This is the front cover of a survey drone's sensor. It comes off the aircraft together with the sensor, and the owner cuts a window in it to suit.

Positions are from the centre of the joint with the body, in mm:
- The body is round there, 93.4 in diameter; leave a 0.4 gap, shared equally.
- It fits over a ring whose collar is 91.4 in outer diameter and 1 thick, and reaches 6 ahead of the joint.
- The ring holds it with three 2.2 mm tapping screws from behind, at radius 36.5: one at the top, two 30° below the horizontal. Their seats lie 1.2 ahead of the joint.
- The sensor's tray ends in a tongue 12 wide, 4 long and 1.2 thick, with its tip 76 ahead; its top is 27 below the axis. It needs support there, up to 5.5 N.
- The sensor is a 40 mm cube, centred 40 ahead.
- Flight at 25 m/s, drizzle, 0 to 40 °C.
- 100 a year, as light as possible.

Air at 25 m/s presses with under 400 Pa, so this is a light shell and not a structure. I make it of PA12, sintered from powder, with a 0.8 mm skin: no mould to pay off over 100 covers, and the owner can cut a window with hand tools. It is sanded and painted.

The form is a round, blunt nose about 156 mm long that meets the body's 93.4 mm without a step. That leaves free room round the sensor and its tray.

The three screws need more depth than the skin has. Each gets a 4.8 mm boss, 7 mm long with a 1.7 mm pilot hole, tied to the skin by a 1.4 mm web that is stepped to clear the ring's collar. A 1 mm rib stands up from the floor, with a slot of 12.4 × 1.6 mm for the tray's tongue. The tongue slides in as the cone goes on, so the front support needs no screw.

The model, in FreeCAD:

```python
"""Nose cone. x runs to the left, y aft from the tip and z up; the centre of the joint with the body is at (0, 156, 60)."""

import math
import FreeCAD as App
import Part
from FreeCAD import Vector

SKIN = 0.8  # wall of the cone
PLAY = 0.2  # between sintered pieces that slide
SEAM = 0.4  # open joint with the body
FUSELAGE = [(0, 45.5, 1.5), (4, 46.5, 8.8), (15, 49, 19), (40, 53, 31.7), (80, 57.5, 41.6), (120, 59.7, 46.2), (156, 60, 46.7), (185, 58.3, 45.6), (220, 54.6, 42.5),
            (260, 49, 37.3), (300, 44.2, 32.2), (360, 38.8, 26.5), (440, 35, 22.4), (500, 34.5, 20), (525, 36, 18), (542, 40, 13.5), (556, 45.5, 3)]
NOSE_SEAM, NOSE_Z, BODY_END = FUSELAGE[6][0], FUSELAGE[6][1], FUSELAGE[-1][0]
RIB = 1
LOCK_COLLAR = 6
LOCK_LUGS = [(270, 26), (30, 18), (150, 18)]  # the first of each pair is the angle of a screw; the second is not used here
PAYLOAD_FLOOR = 27
PAYLOAD_TRAY = (38, 72, 1.2)
PAYLOAD_TONGUE = (12, 4)
CONE_SCREW_R = 36.5
CONE_SEAT = -1.2
TAP_PILOT = 1.7
TAP_BOSS = 4.8


def faired(rows, at):
    """The values of a table at a place between its rows, on smooth curves that never overshoot them."""
    rates = [[(v - u) / (b[0] - a[0]) for u, v in zip(a[1:], b[1:])] for a, b in zip(rows, rows[1:])]
    slopes = [rates[0], *([2 * p * q / (p + q) if p * q > 0 else 0 for p, q in zip(a, b)] for a, b in zip(rates, rates[1:])), rates[-1]]
    k = max(0, min(sum(r[0] <= at for r in rows) - 1, len(rows) - 2))
    h = rows[k + 1][0] - rows[k][0]
    t = (at - rows[k][0]) / h
    return [(1 + 2 * t) * (1 - t) ** 2 * a + t * (1 - t) ** 2 * h * p + t * t * (3 - 2 * t) * b + t * t * (t - 1) * h * q
            for a, b, p, q in zip(rows[k][1:], rows[k + 1][1:], slopes[k], slopes[k + 1])]


def station(y, wall=0.0):
    """Height of the centre and radius of the fuselage at y, that far under its surface."""
    def outside(at):
        z, area = faired([(r[0], r[1], r[2] ** 2) for r in FUSELAGE], at)
        return z, math.sqrt(max(area, 0))
    (z, r), (z0, r0), (z1, r1) = outside(y), outside(y - 0.5), outside(y + 0.5)
    return z, r - wall * math.hypot(1, abs(r1 - r0) + abs(z1 - z0))


def fuselage(y0, y1, wall=0.0):
    places = [y0]
    while places[-1] < y1:
        places.append(places[-1] + min(1 + 0.3 * min(places[-1], BODY_END - places[-1]), 14))
    places = [y0 + (y - y0) * (y1 - y0) / (places[-1] - y0) for y in places]
    sections = []
    for y in places:
        z, r = station(y, wall)
        sections.append(Part.Wire(Part.makeCircle(r, Vector(0, y, z), Vector(0, 1, 0))))
    return Part.makeLoft(sections, True, False, False, 8)


LOCK = App.Placement(Vector(0, NOSE_SEAM, NOSE_Z), App.Rotation(Vector(1, 0, 0), -90))  # its y points down
CONE_SCREWS = [App.Placement(Vector(0, 0, 0), App.Rotation(Vector(0, 0, 1), angle)) * App.Placement(Vector(CONE_SCREW_R, 0, CONE_SEAT), App.Rotation())
               for angle, _ in LOCK_LUGS]  # in the lock's frame


def rod(place, d, z0, z1):
    return Part.makeCylinder(d / 2, z1 - z0, Vector(0, 0, z0)).transformed(place.toMatrix())


collar = station(NOSE_SEAM - LOCK_COLLAR, SKIN + PLAY)[1]
_, length, thickness = PAYLOAD_TRAY
cone = fuselage(0, NOSE_SEAM - SEAM / 2)

# hollow, but for the screws' bosses and the rib that the payload tray rests in
hollow = fuselage(2, NOSE_SEAM + 1, SKIN)
pilots = []
inner, step = collar - 1 - PLAY - CONE_SCREW_R, -LOCK_COLLAR - PLAY - CONE_SEAT
for screw in [LOCK * place for place in CONE_SCREWS]:
    boss = rod(screw, TAP_BOSS, -7, 0)
    points = [(0, -0.5), (inner, -0.5), (inner, step), (inner + 4, step), (inner + 4, -16), (0, -6.5)]
    outline = Part.makePolygon([Vector(x, -0.7, z) for x, z in points + points[:1]])
    web = Part.Face(outline).extrude(Vector(0, 1.4, 0)).transformed(screw.toMatrix())
    hollow = hollow.cut(boss).cut(web)
    pilots.append(rod(screw, TAP_PILOT, -7.5, 0))

rib_width = PAYLOAD_TONGUE[0] + 4
slot_width, slot_height = PAYLOAD_TONGUE[0] + 2 * PLAY, thickness + 2 * PLAY
rib_z = -length - 1.5
rib = Part.makeBox(rib_width, 25, RIB, Vector(-rib_width / 2, PAYLOAD_FLOOR - 2, rib_z))
slot = Part.makeBox(slot_width, slot_height, RIB + 2, Vector(-slot_width / 2, PAYLOAD_FLOOR + thickness / 2 - slot_height / 2, rib_z - 1))
hollow = hollow.cut(rib.cut(slot).transformed(LOCK.toMatrix()))

cone = cone.cut(hollow)
for pilot in pilots:
    cone = cone.cut(pilot)

result = cone
Part.show(result)
```
